Front half of a gripper's body. Datum: tool face and parting plane; x across, y up, z forward.

- Rear half: M3 screws at (±34.5, −11.5), M4 at (±34.5, −46), Ø3 dowels at (−28, −12) and (0, −127.6).
- Bracket above y −6, legs outside x ±44 to y −15, M3 at y −10.5, z 7.
- Motor Ø36 on the y axis, y −7 to −29, then a 22 mm deep screw drive to y −102; its 8 mm links leave sideways.
- In front a 38×72×1.6 board, centred at y −49, M2 at (±15, −42 and −81), pins 2 mm proud.
- Finger pins Ø6 at (±18, −108.5), 410 N each in this half. Crank plates pass at z 14.3.
- Levers 12 mm thick on these pins stop at y −100 and x ±7.3. A Ø7 spring between their tails, at y −118, needs 4.5 mm of headroom.
- M8 × 0.5 socket at (−39.5, −32); 5 mm lamp at (0, −20).
- Palm plate at y −131, M3 at x 10, z 9.
- Accessories: M3 through each flank at y −33, z 7.
- 200 a year.

One end of each finger pin, the levers' stops and the board all locate from this half, so I mill it from solid 6061-T6, from both sides, and anodise it black. At 200 a year a casting would need nearly the same machining.

Two depths shape it. Near the finger pins the crank plates run at z 14.3, so the body is 14 mm deep there, with 3 mm of wall over the main pocket, and 2.4 mm where it is deeper for the screw drive. In the middle a raised part reaches 27 mm. The motor takes 18 mm, a gap 1 mm and the board 1.6 mm, so the board's seat is at 20.6. A relief to 23.2 clears the pins, and a land stays at each board screw. The wall in front is 3.8 mm.

The finger pins run in bushes pressed into Ø8 reamed holes. At 410 N a 6 mm bush sees 410 / 36 = 11 MPa. The lever pockets are 6.3 mm deep, which gives 0.3 mm of side play, and their roof and inner wall are the stops. Sloping slots let the push links out. Dowel holes have 0.03 mm of play.

The lower end of the screw drive is 22 mm deep, and is screwed to the rear half's pocket floor, 11 mm from the parting plane. With this half's floor at 11 mm too it would have no play, and a drive 0.1 mm over size would hold the halves apart. So below y −87, out to x ±19, this half's floor is 0.6 mm deeper, at z 11.6. That covers ±0.2 mm on each of the three sizes, and leaves at least 2.4 mm of wall.

The model, in FreeCAD:

```python
"""Front shell."""

import math
import FreeCAD as App
import Part
from FreeCAD import Vector

DOWEL_PLAY = 0.03
EDGE = 0.3
PITCH = {2: 0.4, 2.5: 0.45, 3: 0.5, 4: 0.7, 5: 0.8, 6: 1, 8: 1.25}
CLEAR = {2: 2.2, 2.5: 2.7, 3: 3.2, 4: 4.3, 5: 5.3, 6: 6.4, 8: 9}
DOWEL_GRIP = 4.5
BRACKET_T = 6
LEG_L = 15
WING, WAIST, HALF_T, BULGE_W, BULGE_T, BULGE_BEVEL = 50, 33, 14, 26, 27, 4
LEG_X = WING - BRACKET_T
PALM_Y = -131
PALM_SCREW = (10, 9)
SHELL_OUTLINE = ((LEG_X - 0.1, -BRACKET_T, 0), (LEG_X - 0.1, -LEG_L - 0.1, 2.5), (WING, -LEG_L - 0.1, 0), (WING, -38, 8), (WAIST, -55, 8),
                 (WAIST, -82, 8), (49, -96, 6), (23.5, PALM_Y, 6))  # x, y, corner radius
BULGE_OUTLINE = ((BULGE_W, -BRACKET_T, 0), (BULGE_W, -91, 10), (10, -105, 10))
ROOM_T, DEEP_T, LEADS_T, DEEP_W, DEEP_END = 11, 20.6, 23.2, 21, -87  # pockets in the shells
SHELL_SCREWS = ((34.5, -11.5, 3), (34.5, -46, 4))  # x, y, thread
LEG_SCREW = (-10.5, 7)  # y, z
SIDE_SCREW = (-33, 7)  # y, z
SHELL_DOWELS, SMALL_DOWEL = ((28, -12), (0, -127.6)), (3, 8)  # places; diameter and length
LAMP, DIMPLE, GRIP_PORT = (0, -20), (0, -61), (-39.5, -32)
INNER_PIVOT = Vector(18, -108.5, 0)
PIVOT_STEP = Vector(12, 4, 0)
STRUT_PIN = INNER_PIVOT + PIVOT_STEP
PUSH_T = 7.94
SIDE_PLAY = 0.3
FORK_PLAY = 0.46
STRUT_EYE = 4.5
LEVER_W, LEVER_HUB, LEVER_TAIL, CURL = 12, 6, 14.5, 22  # the stop lever, and the degrees by which it lets a fingertip curl
TAIL_R = 1  # the corners of the lever's tail
SPRING_ARM = 9.5
SPRING = (0.8, 7, 14, 37)
SPRING_BOW = 4.5  # headroom in the guide: the spring arches as the levers turn
BUSH_D = 8
BRIDGE_Y = (-29, -102)  # outer faces
BRIDGE_PLAY = 0.6  # between the lower bridge and the front shell's floor: 0.2 for each of the three sizes that add up there
GRIP_BOARD = (38, 72)
GRIP_BOARD_HOLES = ((15, -42), (15, -81))
GRIP_LAND = 5  # the gripper's board rests on a land at each screw, clear of its copper

UP, DOWN = Vector(0, 0, 1), Vector(0, 0, -1)


def either_side(x, y, z):
    return [(Vector(x, y, z), DOWN), (Vector(-x, y, z), DOWN)]


def outline(*corners):
    """A face through (x, y) corners; a third number rounds the corner."""
    points = [Vector(c[0], c[1], 0) for c in corners]
    runs = []
    for i, corner in enumerate(corners):
        point = points[i]
        size = corner[2] if len(corner) > 2 else 0
        if not size:
            runs.append([point])
            continue
        before = (points[i - 1] - point).normalize()
        after = (points[(i + 1) % len(points)] - point).normalize()
        half_angle = before.getAngle(after) / 2
        reach = size / math.tan(half_angle)
        middle = point + (before + after).normalize() * (size / math.sin(half_angle) - size)
        runs.append([point + before * reach, middle, point + after * reach])
    edges = []
    for previous, run in zip(runs[-1:] + runs[:-1], runs):
        edges.append(Part.LineSegment(previous[-1], run[0]).toShape())
        if len(run) == 3:
            edges.append(Part.Arc(*run).toShape())
    return Part.Face(Part.Wire(edges))


def both_sides(half):
    """An outline that is symmetric about the y axis."""
    return outline(*half, *((-c[0], *c[1:]) for c in reversed(half)))


def holes(mouths, d, depth, kind="drilled", through=False, fine=0):
    """Cutters for like holes. Each mouth is a point and the direction out of the piece.

    The kind is drilled, tapped or reamed; fine is the pitch, if not coarse.
    Threads are plain; blind holes end in the drill's point.
    """
    pitch = fine or PITCH.get(d, 0)
    drill_d = round(d - (pitch if kind == "tapped" else 0.2 if kind == "reamed" else 0) + 0.001, 2 if d <= 3 and kind != "reamed" else 1)
    drill_depth = depth + (0 if through or kind == "drilled" else 2 * pitch if kind == "tapped" else 1)
    tools = []
    for point, out in mouths:
        into = out * -1
        tools.append(Part.makeCylinder(d / 2, depth + 1, point + out, into))
        if drill_depth > depth:
            tools.append(Part.makeCylinder(drill_d / 2, drill_depth - depth, point + into * depth, into))
        if not through:
            tools.append(Part.makeCone(drill_d / 2, 0, 0.3 * drill_d, point + into * drill_depth, into))
    return tools


def flank_places(x, y, z):
    return [(Vector(side * x, y, z), Vector(side, 0, 0)) for side in (1, -1)]


DOWEL_SOCKET, LEVER_ROOM = SMALL_DOWEL[1] - DOWEL_GRIP + EDGE, LEVER_W / 2 + SIDE_PLAY


def shell_holes():
    tools = holes(either_side(INNER_PIVOT.x, INNER_PIVOT.y, LEVER_ROOM), BUSH_D, HALF_T - LEVER_ROOM, "reamed", True)
    tools += holes(flank_places(LEG_X - 0.1, *LEG_SCREW), 3, 4.8, "tapped")
    tools += holes(flank_places(WING, *SIDE_SCREW), 3, 4.5, "tapped", True)
    tools += holes([(Vector(PALM_SCREW[0], PALM_Y, PALM_SCREW[1]), Vector(0, -1, 0))], 3, 7, "tapped")
    for x, y, d in SHELL_SCREWS:
        tools += holes(either_side(x, y, 0), CLEAR[d], HALF_T, through=True)
    tools += holes([(Vector(-x, y, 0), DOWN) for x, y in SHELL_DOWELS], SMALL_DOWEL[0] + DOWEL_PLAY, DOWEL_SOCKET, "reamed")
    for x, y in GRIP_BOARD_HOLES:
        tools += holes(either_side(x, y, DEEP_T), 2, 3.2, "tapped")
    tools += holes([(Vector(*DIMPLE, BULGE_T), UP)], 4, 0.5)
    tools += holes([(Vector(*LAMP, BULGE_T), UP)], 5, BULGE_T - LEADS_T, "reamed", True)
    tools += holes([(Vector(*GRIP_PORT, HALF_T), UP)], 8, HALF_T - ROOM_T, "tapped", True, fine=0.5)
    return tools


def shell_body():
    """What the two shells share; they part at z = 0."""
    bulge = both_sides(BULGE_OUTLINE).extrude(UP * BULGE_T)
    rim = [e for e in bulge.Edges if e.CenterOfMass.z > BULGE_T - 0.1 and e.CenterOfMass.y < -BRACKET_T - 1]
    bulge = bulge.makeChamfer(BULGE_BEVEL, rim)
    body = both_sides(SHELL_OUTLINE).extrude(UP * HALF_T).fuse(bulge).removeSplitter()

    room = ((DEEP_W, 0), (DEEP_W, -19, 2), (46, -19, 3.5), (46, -39.5, 6), (28, -39.5, 2), (28, -92, 4), (19, -98, 2), (19, -102.5, 3.3))
    body = body.cut(both_sides(room).extrude(UP * ROOM_T))
    slot = ((21, -41.7), (60, -69), (60, -118), (39, -97), (21, -93))  # the push links' way out
    body = body.cut(both_sides(slot).extrude(UP * ((PUSH_T + FORK_PLAY) / 2)))

    roof, floor = STRUT_PIN.y + STRUT_EYE, INNER_PIVOT.y - LEVER_TAIL - 1.2  # the stop lever rests against the roof of its pocket
    tail = INNER_PIVOT + App.Rotation(UP, -CURL).multVec(Vector(TAIL_R - LEVER_HUB, TAIL_R - LEVER_TAIL, 0))
    wall = round(tail.x - TAIL_R, 1)  # at full curl the lever's tail stops on this wall
    pocket = outline((wall, roof), (36, roof, 6), (56, -114), (56, -140), (19, -140), (19, floor, 1), (wall, floor, 3.3)).extrude(UP * LEVER_ROOM)
    body = body.cut(pocket)
    body = body.cut(pocket.mirror(Vector(0, 0, 0), Vector(1, 0, 0)))

    # the spring's guide
    width, length, height = INNER_PIVOT.x, SPRING[1] + 0.6 + SPRING_BOW, SPRING[1] + 0.6
    middle = INNER_PIVOT.y - SPRING_ARM + SPRING_BOW / 2
    return body.cut(Part.makeBox(width, length, height, Vector(-width / 2, middle - length / 2, -height / 2)))


def make_front_shell():
    (x, upper), (_, lower) = GRIP_BOARD_HOLES
    side, land = GRIP_BOARD[0] / 2 + 1, GRIP_LAND / 2
    relief = ((side, -14, 3.5), (side, upper + land, 3.5), (x - land, upper + land, 1.5), (x - land, upper - land, 1.5), (side, upper - land, 3.5),
              (side, lower + land, 3.5), (x - land, lower + land, 1.5), (x - land, DEEP_END + 3, 3.5))
    shell = shell_body()
    shell = shell.cut(both_sides(((DEEP_W, 0), (DEEP_W, DEEP_END, 4))).extrude(UP * DEEP_T))  # motor and board
    shell = shell.cut(both_sides(((19, 0), (19, BRIDGE_Y[1] - 0.5, 3.3))).extrude(UP * (ROOM_T + BRIDGE_PLAY)))  # clears the lower bridge
    shell = shell.cut(both_sides(relief).extrude(UP * LEADS_T))  # under the board
    shell = shell.removeSplitter()
    return shell.cut(shell_holes()).removeSplitter()


result = make_front_shell()
Part.show(result)
```
